A brake coil of 880 turns of 0.3 mm enamelled wire needs something to be wound on. The wound coil then goes into a ring-shaped groove in an iron body: 44 mm inside, 62 mm outside, 15.5 mm deep from the pole face. A moving steel plate comes right up to that face, so nothing may stand out of the groove.

At the top, a slot 6 mm wide runs from the groove out through the iron, to radius 40. Both wire ends leave there and are joined to 1.3 mm leads. They must be held while that is done, and the coil must not turn in the groove. It is then potted there, with the joints in the slot.

The coil gives off 16 W and reaches about 115 °C; its wire must stay insulated from the iron. Plan for 10,000 pieces a year.

Winding room is scarce, so the walls are thin: 0.9 to 1.2 mm in glass-filled PBT, which insulates and stands the 115 °C. It is injection-moulded, with a core through the bore and two slides that form the winding space.

The bobbin is 15 mm long, 44.3 mm in the bore and 61.7 mm over the rims, so it has 0.15 mm of room at each side and 0.5 mm in depth. The potting holds it down in the groove, and insulates the coil's outside, which the bobbin leaves open. The space for wire is about 7.6 × 13 mm. The copper, 880 × 0.071 = 62 mm², fills a little over 60 % of it. Corners at the core are rounded 0.4 mm.

A tab on the rear rim, 5.7 mm wide, reaches out to radius 35 in the slot and stops the coil turning. Two 1.2 mm holes in it, 2.4 mm apart, anchor the wire ends. The gate is on the tab's end, where a stub has room; on a rim it would touch the iron.

CAD program (FreeCAD, mm):

```python
"""Bobbin. z = 0 is the front rim's face, 0.5 mm below the pole face; z runs to the groove's floor, where the rear rim lies, and y points up, along the slot."""

import math
import FreeCAD as App
import Part
from FreeCAD import Vector

COIL_GROOVE, COIL_DEPTH, BOBBIN_WALL, BOBBIN_PLAY = (44, 62), 15.5, 0.9, 0.15
BRAKE_SLOT_W = 6
BOBBIN_TAB, TAB_HOLE, TAB_PITCH = 35, 1.2, 2.4  # anchors the coil's ends, and clocks the bobbin in the slot


def lean(height, angle):
    return height * math.tan(math.radians(angle))


def row(count, pitch):
    return [(k - (count - 1) / 2) * pitch for k in range(count)]


def section(points):
    """Half a section through z, as (radius, z); a third number rounds that corner."""
    corners = [Vector(point[0], 0, point[1]) for point in points]
    bends = []
    for i, point in enumerate(points):
        corner = corners[i]
        if len(point) == 2:
            bends.append([corner])
            continue
        radius = point[2]
        before = (corners[i - 1] - corner).normalize()
        after = (corners[(i + 1) % len(corners)] - corner).normalize()
        half_angle = before.getAngle(after) / 2
        setback = radius / math.tan(half_angle)
        middle = corner + (before + after).normalize() * (radius / math.sin(half_angle) - radius)
        bends.append([corner + before * setback, middle, corner + after * setback])
    edges = []
    for i, bend in enumerate(bends):
        edges.append(Part.LineSegment(bends[i - 1][-1], bend[0]).toShape())
        if len(bend) == 3:
            edges.append(Part.Arc(*bend).toShape())
    return Part.Face(Part.Wire(edges))


BOBBIN_L, BOBBIN_BORE, BOBBIN_D = COIL_DEPTH - 0.5, COIL_GROOVE[0] + 2 * BOBBIN_PLAY, COIL_GROOVE[1] - 2 * BOBBIN_PLAY
BOBBIN_CORE = BOBBIN_BORE + 2 * BOBBIN_WALL + 0.3

bobbin = section([(BOBBIN_BORE / 2, 0), (BOBBIN_D / 2, 0), (BOBBIN_D / 2, BOBBIN_WALL), (BOBBIN_CORE / 2, BOBBIN_WALL + 0.3, 0.4), (BOBBIN_CORE / 2, BOBBIN_L - BOBBIN_WALL - 0.3, 0.4),
                  (BOBBIN_D / 2, BOBBIN_L - BOBBIN_WALL), (BOBBIN_D / 2, BOBBIN_L), (BOBBIN_BORE / 2 + lean(BOBBIN_L, 0.6), BOBBIN_L)])
bobbin = bobbin.revolve(Vector(0, 0, 0), Vector(0, 0, 1), 360)

half = BRAKE_SLOT_W / 2 - BOBBIN_PLAY
tab = Part.makeBox(2 * half, BOBBIN_TAB - (BOBBIN_D / 2 - 2), BOBBIN_WALL, Vector(-half, BOBBIN_D / 2 - 2, BOBBIN_L - BOBBIN_WALL))
tab = tab.makeFillet(1, [e for e in tab.Edges if e.BoundBox.ZLength > BOBBIN_WALL / 2])
bobbin = bobbin.fuse(tab).removeSplitter()

holes = [Part.makeCylinder(TAB_HOLE / 2, BOBBIN_L, Vector(x, (BOBBIN_D / 2 + BOBBIN_TAB) / 2, 0)) for x in row(2, TAB_PITCH)]
result = bobbin.cut(holes)
Part.show(result)
```
